Carry a small work shelf off the front of a cart's column. Measure forward from the column's face, down from the shelf's underside, and sideways from the centre line, all in mm.

- Column: M6 threads at ±32, 27 and 64 down.
- Shelf: M5 threads in its underside at ±58, 49 and 219 forward. It weighs 2.2 kg and its front edge is 273 forward.
- A plastic cover hides the joint from below. It is held by M3 screws at ±51, 20 and 61 down, which must find their threads in your part. Inside it is 168 wide, and its top edge lies 9 down.

The design load is 50 N on the shelf's front edge. It should not visibly droop. The part is indoors and gets wiped with disinfectant. 100 a year.

The worst moment is 50 N x 273 mm plus the shelf's 22 N x 141 mm, together about 16.7 N m at the column. An L of 4 mm sheet, 150 mm wide, has a section modulus of 150 x 4² / 6 = 400 mm³, so the bend sees 42 MPa. S235 yields at 235 MPa. Stiffness matters more: the load lowers the front edge by about 3 mm, without counting the shelf's help.

One laser-cut blank with one bend does the job, without a weld or gusset. The upright leg is 77 mm high, which leaves 13 mm under the lower screws. The level leg runs 239 mm forward, 20 mm past the front screws. At 150 mm the bracket fits inside the cover.

The 4 mm sheet also takes eight turns of M3 thread, so the cover needs no nuts. Powder coating stands the wiping.

The model, in build123d:

```python
"""Shelf bracket, drawn in the cart's axes: the column's face is y = 209 and forward is -y, the shelf's underside is z = 1039, and the centre line is x = 0."""

import math
from typing import NamedTuple
from build123d import *

BACK_Y = 263
COLUMN_D = 54
COLUMN_FRONT = BACK_Y - COLUMN_D
FOOT_SCREWS = [(x, z) for x in (-51, 51) for z in (978, 1019)]
SHELF_Z = 1039
CARRIER_W, CARRIER_T, CARRIER_Y, CARRIER_Z = 150, 4, -30, 962  # bracket under the shelf
CARRIER_SCREWS = [(x, z) for x in (-32, 32) for z in (975, 1012)]
SHELF_SCREWS = [(x, y) for x in (-58, 58) for y in (-10, 160)]
DOWN = (0, 0, -1)
BACK = (0, 1, 0)
FORE = (0, -1, 0)
PITCH = {3: 0.5, 4: 0.7, 5: 0.8, 6: 1, 8: 1.25, 12: 1.75}
CLEAR = {3: 3.4, 4: 4.5, 5: 5.5, 6: 6.6, 8: 9}
CUT = Mode.SUBTRACT


class Bore(NamedTuple):
    """A hole from at, along into. kind: drill, ream or tap; sink: the diameter of its countersink or lead-in; fine: a fine thread's pitch."""
    at: tuple
    into: tuple
    d: float
    depth: float
    kind: str = "drill"
    blind: bool = False
    sink: float = 0
    fine: float = 0

    @property
    def pitch(self):
        return self.fine or PITCH[self.d]


def outline(corners):
    """A closed outline from (u, v) or (u, v, radius) corners."""
    points, bends = [Vector(*c[:2]) for c in corners], []
    for k, point in enumerate(points):
        r = corners[k][2] if len(corners[k]) > 2 else 0
        a, b = (points[k - 1] - point).normalized(), (points[(k + 1) % len(points)] - point).normalized()
        half = math.radians(a.get_angle(b)) / 2
        bends.append([point + a * (r / math.tan(half)), point + (a + b).normalized() * (r / math.sin(half) - r), point + b * (r / math.tan(half))] if r else [point])
    edges = []
    for bend, following in zip(bends, bends[1:] + bends[:1]):
        if len(bend) > 1:
            edges.append(Edge.make_three_point_arc(*bend))
        edges.append(Edge.make_line(bend[-1], following[0]))
    face = Face(Wire(edges))
    return face if face.normal_at().Z > 0 else -face


def strip(line, t):
    """The section of a bent sheet: one face follows the line, the metal lies to its left, and the bends have an inner radius of t."""
    ways = [(Vector(*b) - Vector(*a)).normalized() for a, b in zip(line, line[1:])]
    near, far = [], []
    for k, point in enumerate(line):
        a, b = ways[max(k - 1, 0)], ways[min(k, len(ways) - 1)]
        turn, left = a.cross(b).Z, Vector(0, 0, 1).cross(a + b) * t / (1 + a.dot(b))
        radii = (0, 0) if abs(turn) < 1e-6 else (2 * t, t) if turn > 0 else (t, 2 * t)
        near.append((*point, radii[0]))
        far.append((point[0] + left.X, point[1] + left.Y, radii[1]))
    return outline(near + far[::-1])


def across(x):
    """The upright plane at x, with y and z as its own axes."""
    return Plane.YZ.offset(x)


def drill(holes):
    """Cuts the holes. A blind thread is drilled three pitches deeper, a dowel's hole 1 mm."""
    tools = []
    for h in holes:
        mouth = Plane(h.at, z_dir=h.into)
        tools.append(Solid.make_cylinder(h.d / 2, h.depth + (1 if h.blind else 1.5), mouth.offset(-1)))
        if h.kind == "tap" and h.blind:
            tools.append(Solid.make_cylinder((h.d - h.pitch) / 2, h.depth + 3 * h.pitch, mouth))
        if h.kind == "ream" and h.blind and h.d < 10:
            tools.append(Solid.make_cylinder(h.d / 2 - 0.1, h.depth + 1, mouth))
        if h.sink:
            tools.append(Solid.make_cone(h.sink / 2 + 0.2, h.d / 2 - 0.2, (h.sink - h.d) / 2 + 0.4, mouth.offset(-0.2)))
    add(tools, mode=CUT)


def carrier_holes():
    return [Bore((x, COLUMN_FRONT - CARRIER_T, z), BACK, 3, CARRIER_T, "tap") for x, z in FOOT_SCREWS]


with BuildPart() as p:
    extrude(across(0) * strip([(COLUMN_FRONT, CARRIER_Z), (COLUMN_FRONT, SHELF_Z), (CARRIER_Y, SHELF_Z)], CARRIER_T), CARRIER_W / 2, both=True)
    drill([Bore((x, COLUMN_FRONT, z), FORE, CLEAR[6], CARRIER_T) for x, z in CARRIER_SCREWS] + carrier_holes())
    drill([Bore((*at, SHELF_Z), DOWN, CLEAR[5], CARRIER_T) for at in SHELF_SCREWS])

result = p.part
```
